Four small lugs on each folding bed hold moving parts to its bars of 20 mm square steel tube, whose wall is 1.5 mm at the levers and 2 mm at the springs. Two take the M6 pivot screw of a lever, with a 12 mm washer against the lug. The other two take the hook of a tension spring, in 3 mm wire with an inside diameter of 16 mm. One design should serve both.

Datum: the face of the bar. The hole's centre is 14 mm from it, with its axis square to the way the load pulls. Take 420 N as the worst load, pulling sideways at the hole. The bars are powder coated with the lugs in place, and the bed is used indoors. That makes 12,000 a year.

The load is small and close to the bar, so a short piece of 16 x 6 mm flat bar is enough. It is mild steel S235, sawn 24 mm long, with one drilled hole, and it is welded on by its end.

At the weld the moment is 420 x 14 = 5.9 N m. Bent across its 16 mm width, the section has 6 x 16² / 6 = 256 mm³, which gives 23 MPa.

The 6.5 mm hole suits both the M6 screw and the 3 mm wire. A 12 mm washer on it stays 8 mm from the bar, clear of the weld bead. Beyond the hole's centre the lug runs on for 10 mm. The spring pulls sideways, so its hook passes round the lug's long edge. There it encloses 8 - 3.25 = 4.75 mm of steel, 6 mm thick, which fits easily inside its 16 mm. The sawn edges are tumbled before welding.

CAD program (CadQuery, mm):

```python
"""Lever lug. The origin is the hole's centre, on one side of the flat bar; the face it is welded to is at x = -14."""

import cadquery as cq

SMALL = 20
FLAT_W, FLAT_T, FLAT_END = 16, 6, 10  # flat bar, and its length past a hole
HOLE = 6.5
BRACE_Z = 112
LEG_BAR_Z = 88
LEVER_LUG = (LEG_BAR_Z + SMALL / 2 - BRACE_Z, FLAT_END, [0])


def flat_bar(start, end, holes):
    return (
        cq.Workplane("XY")
        .center((start + end) / 2, 0)
        .box(end - start, FLAT_W, FLAT_T, centered=(True, True, False))
        .copyWorkplane(cq.Workplane("XY", origin=(0, 0, FLAT_T)))
        .pushPoints([(x, 0) for x in holes])
        .hole(HOLE)
    )


result = flat_bar(*LEVER_LUG)
```
